- Holds a hand pendant on the outside of a truck's side wall, ready to be lifted out upward with one hand.
- Pendant: 76 wide, 150 high, 36 thick, 320 g. Two 20 mm magnets stand 3.5 mm proud of its back, 66 mm above its lower end and 19 mm either side of the middle.
- Its 6 mm lead leaves the middle of the lower end and stays plugged into the truck.
- Wall: two M5 threads on the middle line, 54 and 78 mm above the pendant's lower end. Button heads are 2.75 mm high.
- The truck brushes past people and goods, so nothing should catch, and the pendant must not shake out on 5 mm floor steps.
- Number: 200 a year.

The magnets decide the material: the back must be steel. A strip of 3 mm S235, laser-cut and bent twice into a hook, is back, floor and lip in one. It is then powder coated.

The back rises 90 mm, which covers the magnets at 56 to 76 mm. They hold the pendant 3.5 mm off the plate, so the 2.75 mm screw heads fit behind it.

The hook is 41 mm deep inside. With the magnets touching, that leaves 1.5 mm in front of the pendant. The lip is 40 mm high, so a jolt can't tip the pendant out, yet most of it stays free to grip. At 68 mm the hook is narrower than the pendant, so fingers reach both sides.

The lead can't be threaded through a hole while plugged in. A 14 mm slot in the floor therefore opens to one side, and 27 mm of floor still join lip and back.

The lip stands 44 to 47 mm out from the wall, where square corners and sharp cut edges would hook a sleeve or scratch a hand. The free corners of lip and back are therefore rounded to 10 mm, and the cut edges, the slot's too, are broken by 0.5 mm ahead of coating. Only the screw holes stay square, between the heads and the wall.

The part in FreeCAD (millimetres):

```python
"""Pendant holder. A hook on the left side: z points away from the plate."""

import FreeCAD as App
import Part
from FreeCAD import Vector

CLEAR = {3: 3.4, 4: 4.5, 5: 5.5, 6: 6.6, 8: 9, 10: 11, 12: 13.5}  # ISO 273 clearance holes

HOLDER_SCREWS = [(0, 54), (0, 78)]

PENDANT_SIZE, PENDANT_BACK, HOLDER_T = (76, 150, 36), 6.5, 3
PENDANT_LEAD, HOLDER_LIP = PENDANT_BACK + PENDANT_SIZE[2] / 2, PENDANT_BACK + PENDANT_SIZE[2] + 1.5


def is_long(edge, length):
    return abs(edge.Length - length) < 0.01


# section of the bent sheet: back, wall and lip
section = [
    (90, HOLDER_T),
    (0, HOLDER_T),
    (0, HOLDER_LIP),
    (40, HOLDER_LIP),
    (40, HOLDER_LIP + HOLDER_T),
    (-HOLDER_T, HOLDER_LIP + HOLDER_T),
    (-HOLDER_T, 0),
    (90, 0),
]
points = [Vector(-34, y, z) for y, z in section]
holder = Part.Face(Part.makePolygon(points + points[:1])).extrude(Vector(68, 0, 0))

# bends, inside and outside
for y, r in ((0, 3), (-HOLDER_T, 3 + HOLDER_T)):
    bends = [e for e in holder.Edges if is_long(e, 68) and abs(e.CenterOfMass.y - y) < 0.01]
    holder = holder.makeFillet(r, bends)

for x, y in HOLDER_SCREWS:
    holder = holder.cut(Part.makeCylinder(CLEAR[5] / 2, HOLDER_T, Vector(x, y, 0)))

# the lead slips out sideways
low, high = PENDANT_LEAD - 7, PENDANT_LEAD + 7
a, b = Vector(-50, 0, low), Vector(0, 0, low)
c, d = Vector(0, 0, high), Vector(-50, 0, high)
slot = Part.Wire([
    Part.LineSegment(a, b).toShape(),
    Part.Arc(b, Vector(7, 0, PENDANT_LEAD), c).toShape(),
    Part.LineSegment(c, d).toShape(),
    Part.LineSegment(d, a).toShape(),
])
holder = holder.cut(Part.Face(slot).extrude(Vector(0, -HOLDER_T, 0)))

# free corners of lip and back
corners = [
    e for e in holder.Edges
    if is_long(e, HOLDER_T) and abs(e.CenterOfMass.x) > 33 and e.CenterOfMass.y > 39
]
holder = holder.makeFillet(10, corners)

# breaks the cut edges; the screw holes stay square
cut_edges = []
for e in holder.Edges:
    if len(e.Vertexes) < 2 or is_long(e, 68):  # screw holes, and the smooth lines along the bends
        continue
    # across the sheet, only the corners at the mouth of the slot are sharp
    if is_long(e, HOLDER_T) and not (e.CenterOfMass.x < -33 and e.CenterOfMass.y < 0):
        continue
    cut_edges.append(e)
holder = holder.makeChamfer(0.5, cut_edges)

result = holder
Part.show(result)
```
